- Upper of two plates that hold the folding blades of a drone's rotor.
- Datum: rotor axis; z up, x through both blade pivots.
- Pivots at x ±40: a steel bush 14 mm across, from the lower plate's top at z 55 up to z 65, with an M6 bolt from above.
- Blade eyes: 36 mm across, turning round the bushes. A 28 mm thrust washer lies on each, its top at z 65.
- Shaft: 12 mm across, ending at z 65, with a tight 5 mm cross pin at z 60.5 along y.
- That pin is a safeguard only and must carry nothing in normal running.
- Each blade pulls outward with about 3 kN at full speed, shared by both plates.
- Outdoors, with chemicals. For 32,000 a year.

A rotor plate that breaks throws a blade, so I want sound, tough metal: 6061-T6, forged, with only the working faces milled.

The plate is 108 mm long and 5 mm thick at the pivots. Half a blade's pull, 1.5 kN, crosses about 110 mm² beside the 6.2 mm bolt hole, which gives 14 MPa.

Two lands are milled at z 65, from x 21 outward. They rest on the bushes and cover the thrust washers. Between them the plate stays as forged, 1 mm lower, clear of the blade eyes, which come in only to x 22.

A hub about 20 mm across reaches down over the shaft. It ends at z 55.7, 0.7 mm above the lower plate, so the bolts clamp on the bushes alone. Its 12 mm bore is blind, with a 4 mm roof over it. The cross hole is 6 mm, which gives the 5 mm pin 1 mm of play and keeps it unloaded.

The model, in build123d:

```python
"""Upper clamp."""

import math
from functools import cache
from build123d import *

BLADE_PIVOT = 40
SHAFT_TIP = 12
SHAFT_TOP = 65
PIVOTS = [(BLADE_PIVOT, 0), (-BLADE_PIVOT, 0)]
CLAMP_FACES, CLAMP_TOP = (55, 65), 70
BLADE_ROOT_T = 8.3
BLADE_EYE = 36
WASHER_T = 0.5
BLADE_Z = CLAMP_FACES[1] - WASHER_T - BLADE_ROOT_T / 2  # a wave washer presses each blade up against its upper washer
ADD = Mode.ADD
CUT = Mode.SUBTRACT
TOOL = Mode.PRIVATE


def slope(degrees):
    return math.tan(math.radians(degrees))


def oblong(width, height, radius=0, at=(0, 0)):
    return [(at[0] + i * width / 2, at[1] + j * height / 2, radius) for i, j in ((-1, -1), (1, -1), (1, 1), (-1, 1))]


def outline(corners):
    """A face through corners (x, y) or (x, y, radius)."""
    if sum(a[0] * b[1] - a[1] * b[0] for a, b in zip(corners, corners[1:] + corners)) < 0:
        corners = corners[::-1]
    with BuildSketch(mode=TOOL) as sketch:
        Polygon(*[c[:2] for c in corners], align=None)
        for corner in corners:
            if corner[2:] and corner[2]:
                fillet(sketch.vertices().sort_by_distance((*corner[:2], 0))[0], corner[2])
    return sketch.sketch.face()


def placed(solids, mode, on):
    solids = [solid.moved(on.location) for solid in solids]
    if mode != TOOL:
        add(solids, mode=mode)
    return solids


def pad(corners, start, end, draft=0, mode=ADD, on=Plane.XY):
    """An outline extruded from one height to another, narrowing by its draft."""
    solid = extrude(outline(corners), abs(end - start), dir=(0, 0, 1), taper=draft, mode=TOOL).solid()
    return placed([(solid if end > start else solid.mirror(Plane.XY)).moved(Pos(0, 0, start))], mode, on)[0]


def posts(places, diameter, start, end, draft=0, mode=ADD, on=Plane.XY):
    """Round bosses, narrowing by their draft."""
    length, planes = abs(end - start), [Plane((*at, start), x_dir=(0.6, 0.8, 0), z_dir=(0, 0, end - start)) for at in places]
    tip = diameter / 2 - length * slope(draft)
    return placed([Solid.make_cone(diameter / 2, tip, length, p) if draft else Solid.make_cylinder(tip, length, p) for p in planes], mode, on)


def holes(places, diameter, start, end, draft=0, on=Plane.XY):
    posts(places, diameter, start, end, draft, CUT, on)


def turned(profile, mode=ADD, places=((0, 0),), on=Plane.XY):
    """A profile of (radius, height) revolved about z."""
    solid = revolve(Plane.XZ * outline(profile), Axis.Z, mode=TOOL).solid().rotate(Axis.Z, 20)
    return placed([solid.moved(Pos(*at)) for at in places], mode, on)[0]


CENTRE = [(0, 0)]
BELL_HUB = CLAMP_FACES[0] - 0.5
CROSS_PIN_HOLE = 6
CROSS_PIN_Z = 60.5
CLAMP_OUTLINE = [(-54, -15, 14), (0, -13, 60), (54, -15, 14), (54, 15, 14), (0, 13, 60), (-54, 15, 14)]
FORGE_STOCK = 1


@cache
def upper_clamp_forging():
    with BuildPart() as clamp:
        pad(CLAMP_OUTLINE, CLAMP_FACES[1] - FORGE_STOCK, CLAMP_TOP, 5)
        fillet(clamp.edges().group_by(Axis.Z)[-1], 2)
        turned([(0, CLAMP_FACES[1]), (10.6, CLAMP_FACES[1]), (9.8, BELL_HUB + 1.2, 1.5), (0, BELL_HUB + 1.2)])
    return clamp.part


CLAMP_LAND = BLADE_PIVOT - BLADE_EYE / 2 - 1

with BuildPart() as clamp:
    add(upper_clamp_forging())
    for side in (-1, 1):
        pad(oblong(40, 40, 0, (side * (CLAMP_LAND + 20), 0)), CLAMP_FACES[1], BLADE_Z, mode=CUT)
    holes(CENTRE, SHAFT_TIP, BELL_HUB, SHAFT_TOP + 1)
    holes(PIVOTS, 6.2, BLADE_Z, CLAMP_TOP)
    holes([(0, CROSS_PIN_Z)], CROSS_PIN_HOLE, -12, 12, on=Plane.XZ)

result = clamp.part
```
